An elevator brings a magazine of thin strips up to a row of rails. If a strip sticks out across the gap between them, the elevator must not move. A sensor looks up through that gap, and this bracket holds it on the elevator's saddle.

Positions are in mm from the saddle's centre line (x) and a cross line on it (y), on its flat top:
- Two M6 threads at x 78, y 9 and 31. The saddle's side edge is at x 90.
- The sensor's axis is vertical at x 132.5, y -10. It has an M8 x 1 barrel, weighs 15 g, and is locked by a nut from below.
- The gap is 5 mm wide, centred on that x. The light spot is 1 mm and must stay inside it.
- The strips lie 169 mm above the saddle's top, which is 160 mm above the sensor's face.
- The saddle travels at 500 mm/s.
- There is one bracket at each end of the machine, in mirror-image positions. 80 a year.

What matters here is where the light spot lands, as 15 g is no load. A flat plate does it: 6 mm 6061-T6, milled from flat bar and anodised. With no bends, what is left is the play in the screw holes and the tilt of the sensor.

Those holes are 6.6 mm for M6, so each can be 0.3 mm off. If the two are off in opposite directions, the sensor, 19 mm beyond the nearer hole, moves 0.3 + 19 x 0.6 / 22 = 0.8 mm sideways. The spot has 2 mm to spare on each side, which leaves 1.2 mm for tilt. Over 160 mm of light that is only 0.4 degrees, closer than a short thread and a nut can be trusted to hold.

So the spot is set when the bracket is fitted: with the M6 screws loose, the plate is shifted until the spot, seen on a card at the height of the strips, is as near the middle of the gap as it will go. The play in the holes then helps, and takes up a tilt of 1 degree (2 + 0.8 = 2.8 mm). Beyond that, a shim under one edge of the plate straightens the sensor. Dowels would prevent this setting, so there are none.

The 6 mm thickness gives six turns of the fine thread, and the nut locks the sensor underneath, clear of the saddle's edge. The outline is widest along the screws and tapers to a 20 mm wide end round the sensor, with all corners at 3 mm radius.

Everything goes straight through, so the plate is turned over for the other end of the machine.

The part in CadQuery (millimetres):

```python
"""Gap bracket. On the saddle's inner side; its sensor looks up for a strip that lies across the magazine's mouth.

z = 0 is the middle of the plate's thickness, 3 mm above the saddle's top; x and y are the saddle's.
"""

import cadquery as cq

CLEARANCE = {3: 3.4, 4: 4.5, 5: 5.5, 6: 6.6, 8: 9, 10: 11}
MAGAZINE_L = 260
NUT_BRACKET_REACH = 35
NUT_BRACKET_SCREWS = (11, 47)
CARRIER_X = 408
CARRIER_HALF = 172
STATION_X = 715
TRAVERSE_NUT_Y = 20
ELEVATOR_HALF = 90
GAP_SENSOR_AT, GAP_BRACKET_T = ((STATION_X - CARRIER_X - CARRIER_HALF + MAGAZINE_L / 2) / 2, -10), 6  # between magazine and lane rails

(y, x), (eye_x, eye_y) = NUT_BRACKET_SCREWS, GAP_SENSOR_AT
screw_x, back = ELEVATOR_HALF + NUT_BRACKET_REACH - x, TRAVERSE_NUT_Y + y + 10

bracket = (
    cq.Workplane("XY")
    .polyline([
        (screw_x - 10, eye_y - 10),
        (eye_x + 10, eye_y - 10),
        (eye_x + 10, eye_y + 10),
        (ELEVATOR_HALF, back),
        (screw_x - 10, back),
    ])
    .close()
    .extrude(GAP_BRACKET_T / 2, both=True)
    .edges("|Z")
    .fillet(3)
    .faces(">Z")
    .workplane(origin=(0, 0, 0))
    .pushPoints([(screw_x, TRAVERSE_NUT_Y - y), (screw_x, TRAVERSE_NUT_Y + y)])
    .hole(CLEARANCE[6])
    .faces(">Z")
    .workplane(origin=(0, 0, 0))
    .pushPoints([(eye_x, eye_y)])
    .hole(8)  # M8 x 1
)

result = bracket
```
